Glue in a pressurised container is pushed up through this tube to an outlet in the lid.

Heights count from the inside floor of the container's liner.

- Outlet fitting: a compression socket for 6 mm tube, open from 284 mm up to a stop at 298 mm. Its channel above is 5 mm wide.
- Strainer: grips the lowest 10 mm of a 6 mm tube and reaches 5 mm below its end. It must stay 2 to 4 mm off the floor, so that little glue is left behind.
- Glue and cleaning solvent inside and out; the pressure is the same on both sides.
- The tube goes in and out with the lid.
- 300 a year.

Both neighbours take a 6 mm tube, so what remains open is the wall, the length and the material.

Stainless 304 stands glue and solvent and can be wiped clean each time the lid comes off. With equal pressure inside and out, the wall carries almost nothing. At 0.5 mm it leaves a 5 mm bore, the same as the channel in the fitting, so glue meets no step there. A thicker wall would only narrow the path.

The tube is cut to 290 mm. Pushed against the stop at 298 mm it ends 8 mm above the floor, and the strainer's foot hangs 3 mm above it. The upper 14 mm lie in the socket. Both ends are plain, since socket and strainer grip the outside, so a square saw cut from stock tube, deburred inside and out, is all it needs. A burr left in the bore could break off above the strainer and travel on with the glue.

The model, in CadQuery:

```python
"""Dip tube. Its lower end is at z = 0, which is 8 mm above the liner's floor. DIP_Z counts from the container's foot, 15 mm below that floor."""

import cadquery as cq

SHELL_H = 304
RIM_T = 9
LID_T = 12
LID_Z = SHELL_H + RIM_T
DIP_STOP = -12
DIP_D = 6
DIP_WALL = 0.5
DIP_Z = (23, LID_Z + LID_T + DIP_STOP)

result = (
    cq.Workplane("XY")
    .circle(DIP_D / 2)
    .circle(DIP_D / 2 - DIP_WALL)
    .extrude(DIP_Z[1] - DIP_Z[0])
)
```
